A servo's lead leaves its housing through a notch in the rear cover. A seal is needed there that also protects the wires where they bend.

- Lead: three wires side by side, each 1.35 mm across.
- Notch: in a wall about 1.3 mm thick, 5.05 mm wide at its closed end and opening by 1 degree a side. The case's lip closes it, leaving 2.5 mm of height.
- The lip is 1.5 mm high and set in 0.9 mm from the outside. In front of it the notch stays open down to a 0.8 mm sealing cord, which lies 0.63 mm high on the case's shoulder and must be pressed there too.
- It is laid on the lip with the lead already in it, then trapped by the cover. It must not pull out either way.
- It may stand out up to 8 mm.
- Dust and splashes. 100,000 a year.

EPDM is soft enough to close round wires. The neck is 5.3 × 2.8 mm for a notch 2.5 mm high, so the cover squeezes it by 0.3 mm onto lip and lead.

Outside the wall is a collar and inside a flange, both 6.7 × 4 mm. They overlap the notch and stop the grommet from sliding in or out. From the collar a nose tapers to 5.9 × 3.2 mm, ending 5.4 mm from the neck, and spreads the bend of the wires.

A foot as wide as the neck reaches down in front of the lip. It fills the open part of the notch and presses the sealing cord, which the cover's skirt cannot reach there.

The passage follows the three wires with 0.05 mm of room on each diameter, closed up by the squeeze. A single blade in the mould forms it.

The model, in CadQuery:

```python
"""Grommet. Origin: middle of the neck; the nose points to -x."""

import cadquery as cq

LENGTH = 40
LIP_H, LIP_IN = 1.5, 0.9
GASKET_SEAT = 0.63
WIRE_D = 1.35
GROMMET_W, GROMMET_H, GROMMET_NECK_W, GROMMET_NECK_H, GROMMET_SQUEEZE = 6.7, 4, 5.3, 2.8, 0.3
GROMMET_NECK_L, GROMMET_FLANGE_L, GROMMET_NOSE_L, GROMMET_TIP_W, GROMMET_TIP_H = 1.5, 1.7, 5.4, 5.9, 3.2
GROMMET_COLLAR_L, GROMMET_COLLAR_STEP, GROMMET_EDGE_R = 1.2, 0.25, 0.35


def lead_passage():
    """Follows the three wires of the ribbon"""
    return (
        cq.Sketch()
        .rarray(WIRE_D, WIRE_D, 3, 1)
        .circle((WIRE_D + 0.05) / 2)
        .reset()
        .rect(2 * WIRE_D, WIRE_D / 2)
        .clean()
    )


def rounded_rect(width, height, radius):
    return cq.Sketch().rect(width, height).vertices().fillet(radius).reset()


neck, step = GROMMET_NECK_L / 2, 2 * GROMMET_COLLAR_STEP

collar = (
    cq.Workplane("YZ", origin=(-neck - GROMMET_COLLAR_L, 0, 0))
    .placeSketch(rounded_rect(GROMMET_W, GROMMET_H, 0.7))
    .extrude(GROMMET_COLLAR_L)
    .faces("|X").edges().fillet(GROMMET_COLLAR_STEP - 0.05)
)
flange = (
    cq.Workplane("YZ", origin=(neck, 0, 0))
    .placeSketch(rounded_rect(GROMMET_W, GROMMET_H, 0.7))
    .extrude(GROMMET_FLANGE_L)
    .faces("|X").edges().fillet(GROMMET_COLLAR_STEP - 0.05)
)
nose = (
    cq.Workplane("YZ", origin=(-neck - GROMMET_NOSE_L, 0, 0))
    .placeSketch(
        rounded_rect(GROMMET_TIP_W, GROMMET_TIP_H, 0.7),
        rounded_rect(GROMMET_W - step, GROMMET_H - step, 0.7).moved(
            cq.Location(cq.Vector(0, 0, GROMMET_NOSE_L - GROMMET_COLLAR_L))
        ),
    )
    .loft()
    .faces("<X").edges().fillet(GROMMET_EDGE_R)
)
core = (
    cq.Workplane("YZ")
    .placeSketch(rounded_rect(GROMMET_NECK_W, GROMMET_NECK_H, 0.2))
    .extrude(neck, both=True)
)
# a foot fills the notch outside the lip, and presses the gasket there
foot_h = GROMMET_NECK_H / 2 + LIP_H - GASKET_SEAT - GROMMET_SQUEEZE / 3
foot = cq.Workplane("XY", origin=(-neck, 0, -foot_h)).box(
    LIP_IN + 0.1, GROMMET_NECK_W, foot_h, centered=(False, True, False)
)
passage = cq.Workplane("YZ").placeSketch(lead_passage()).extrude(LENGTH, both=True)

result = collar.union(nose).union(core).union(flange).union(foot).cut(passage)
```
